- Pivot for a quarter-turn window fastener, screwed to a painted wooden face 37 mm wide, on its centre line.
- Datum: the wooden face and the pivot's axis.
- Turning on it: a flat brass handle 3.04 thick with a 10.3 mm hole. It must not rub the paint.
- Above the handle: a wave washer, 10.2 mm bore, 1.23 high when free. It gives the right drag, 30 N, when squeezed to 0.8.
- Above that: a loose cap. A 4 mm wood screw clamps cap and pivot to the wood.
- A 4 mm stop pin stands 17 mm from the axis.
- In a gust the handle presses one side of its seat with about 280 N.
- Indoors, turned by hand daily.
- Two a door: 300 a year.

The drag must not depend on how hard someone drives the screw. So the bush is a solid spacer: the cap lands on its end, and its height fixes the washer's squeeze. That height is 2 + 3.04 + 0.8 = 5.84 mm.

The barrel is 10 mm, which gives the handle 0.3 mm of play. Below it a flange, 22 mm across and 2 thick, lifts the handle off the paint and spreads the gust's 280 N over the wood. Its edge stays 4 mm clear of the stop pin.

The bore is 4.5 mm for the 4 mm screw. I turn the piece in one go from free-cutting brass bar, which doesn't rust when the window sweats.

CAD program (FreeCAD, mm):

```python
"""Catch bush. The catch turns on its flange, clear of the paint; its height sets the wave washer's squeeze."""

import FreeCAD as App
import Part
from FreeCAD import Vector

CATCH_T = 3.04
CATCH_SCREW = (4, 35)
WAVE_H = 0.8
BUSH_D = 10
BUSH_BASE_D = 22
BUSH_BASE_T = 2
BUSH_H = BUSH_BASE_T + CATCH_T + WAVE_H

BUSH_BORE = CATCH_SCREW[0] + 0.5

flange = Part.makeCylinder(BUSH_BASE_D / 2, BUSH_BASE_T)
barrel = Part.makeCylinder(BUSH_D / 2, BUSH_H - BUSH_BASE_T, Vector(0, 0, BUSH_BASE_T))
bore = Part.makeCylinder(BUSH_BORE / 2, BUSH_H + 2, Vector(0, 0, -1))

bush = flange.fuse(barrel).cut(bore).removeSplitter()

result = bush
Part.show(result)
```
